In a robot's spring balancer, one coil spring works inside another, and a guide between them must keep both from buckling and rubbing together. The outer spring is 76 mm inside and the inner one 68 mm outside; both push on a piston 96 mm across with a step of 69.8 mm, 15 mm high, that can centre the guide. From the outer spring's seat at the piston, the fixed bush at the far end is 519 mm away with the arm upright and only about 245 mm in an overrun, and the outer spring presses with 1.1 to 2.9 kN. The space is greased, the springs slide at every stroke, and the yearly need is 300.

Steel springs slide on this part all day, so I choose acetal, which runs on greased steel without scoring it. A plain sleeve turned from hollow bar needs no mould at 300 a year.

The gap between the springs is 4 mm a side. A sleeve of 75 mm outside and 70 mm inside leaves 0.5 mm to the outer spring and 1 mm to the inner one, with a 2.5 mm wall. The same bore slips over the piston's step.

It reaches 235 mm beyond its flange. In an overrun about 10 mm remains before the bush. With the arm upright, 284 mm of the inner spring stands clear. That spring is 645 mm long when free and 507 mm here, so the clear stretch would measure 361 mm unloaded, 5.9 times its 61 mm mean diameter. With both ends held square, such a stretch buckles only when squeezed by about 43%. Here it is squeezed by 21%, and further into the stroke less of it stands clear, so it doesn't buckle.

A flange of 96 mm, 3 mm thick, lies under the outer spring, which holds the guide to the piston without a screw. Even 2.9 kN presses it with only about 1 MPa.

The model, in build123d:

```python
"""Spring guide."""

import math
from itertools import accumulate
from typing import NamedTuple
from build123d import *

LEAD_IN = 0.5
TAP_DRILL = {3: 2.5, 4: 3.3, 5: 4.2, 6: 5, 8: 6.8, 10: 8.5, 12: 10.2, 16: 14, 24: 21}
DRILL_POINT = 118


class Turned(NamedTuple):
    """A round piece along Z: steps of (diameter, length) outside and inside, both from z = start."""
    outside: list
    inside: list = ()
    start: float = 0
    edge: float = LEAD_IN

    @property
    def end(self):
        return self.start + sum(length for _, length in self.outside)


def half_section(points):
    """The face through (radius, z) points, to be revolved about Z."""
    return Face(Wire.make_polygon([(r, 0, z) for r, z in points]))


def lathed(points):
    return Solid.revolve(half_section(points), 360, Axis.Z)


def cutter(cut):
    """What one place of a feature takes away."""
    if isinstance(cut.size, tuple):
        length, width, radius = cut.size
        return prism(oblong(-length / 2, length / 2, -width / 2, width / 2, radius), -cut.depth, 0)
    r, core, floor = cut.size / 2, cut.inner / 2, -cut.depth
    pilot = TAP_DRILL[cut.size] / 2 if cut.kind == "tap" else r
    point = [(pilot, floor), (0, floor - pilot / math.tan(math.radians(DRILL_POINT / 2)))]
    if cut.kind == "tap":
        return lathed([(0, 0), (r, 0), (r, -cut.thread), (pilot, -cut.thread), *point])
    if cut.kind in ("drill", "ream"):
        return lathed([(0, 0), (r, 0), *point])
    if cut.kind == "bore":
        return lathed([(0, 0), (r + LEAD_IN, 0), (r, -LEAD_IN), (r, floor), (0, floor)])
    if cut.kind == "spigot":
        return lathed([(core - LEAD_IN, 0), (r, 0), (r, floor), (core, floor), (core, -LEAD_IN)])
    return lathed([(core, 0), (r, 0), (r, floor), (core, floor)])


def machine(cuts):
    """Takes the named features off the part that is being built."""
    if cuts:
        add([tool for cut in cuts.values() for tool in cut.places * cutter(cut)], mode=Mode.SUBTRACT)


def oblong(x0, x1, y0, y1, radius=0):
    return [(x0, y0, radius), (x1, y0, radius), (x1, y1, radius), (x0, y1, radius)]


def outline(corners, z=0, inset=0):
    """The face inside (x, y, radius) corners, given anticlockwise, moved in all round by inset."""
    bends = []
    for k, (x, y, radius) in enumerate(corners):
        come = (Vector(x, y) - Vector(*corners[k - 1][:2])).normalized()
        go = (Vector(*corners[(k + 1) % len(corners)][:2]) - Vector(x, y)).normalized()
        turn = math.atan2(come.cross(go).Z, come.dot(go))
        inward = Vector(0, 0, 1).cross(come + go).normalized()
        tip = Vector(x, y, z) + inward * (inset / math.cos(turn / 2))
        r = max(radius - inset * math.copysign(1, turn), 2) if radius else 0
        leg, rise = r * abs(math.tan(turn / 2)), math.copysign(r / math.cos(turn / 2) - r, turn)
        bends.append((tip - come * leg, tip + inward * rise, tip + go * leg))
    edges = []
    for (start, middle, end), following in zip(bends, bends[1:] + bends[:1]):
        if (end - start).length > 1e-6:
            edges.append(Edge.make_three_point_arc(start, middle, end))
        if (following[0] - end).length > 1e-6:
            edges.append(Edge.make_line(end, following[0]))
    return Face(Wire(edges))


def prism(corners, z0, z1, inset=0):
    return Solid.extrude(outline(corners, z0, inset), (0, 0, z1 - z0))


def stepped(steps, start, edge, side):
    """(radius, z) points along steps, with each open edge chamfered; side is 1 outside and -1 in a bore."""
    ends, points = list(accumulate((length for _, length in steps), initial=start)), []
    for k, (d, _) in enumerate(steps):
        for z, other, way in ((ends[k], k - 1, 1), (ends[k + 1], k + 1, -1)):
            drop = side * (d - steps[other][0]) / 2 if 0 <= other < len(steps) else edge
            c = min(edge, drop) if d and drop > 0.2 else 0
            points += [(d / 2 - side * c, z), (d / 2, z + way * c)][::way]
    return list(dict.fromkeys((round(r, 4), round(z, 4)) for r, z in points))


def contours(t):
    """The outer and the inner contour of a round piece, both with z rising."""
    return stepped(t.outside, t.start, t.edge, 1), stepped(t.inside or [(0, t.end - t.start)], t.start, t.edge, -1)


def section_of(t):
    outer, inner = contours(t)
    if len(inner) > 2 and inner[-1][0] == inner[-2][0] == 0 == inner[0][0]:
        inner = [inner[0], inner[-1]]
    return half_section(outer + inner[::-1])


GUIDE_D, GUIDE_BORE, GUIDE_LENGTH, GUIDE_FLANGE, PISTON_D = 75, 70, 235, 3, 96  # the outer spring clamps the flange to the piston; the end stays off the bush with the arm on its buffer
SPRING_GUIDE = Turned([(PISTON_D, GUIDE_FLANGE), (GUIDE_D, GUIDE_LENGTH)], [(GUIDE_BORE, GUIDE_FLANGE + GUIDE_LENGTH)], start=-GUIDE_FLANGE)
t = SPRING_GUIDE
cuts = None

with BuildPart() as piece:
    revolve(section_of(t), Axis.Z)
    machine(cuts or {})

result = piece.part
```
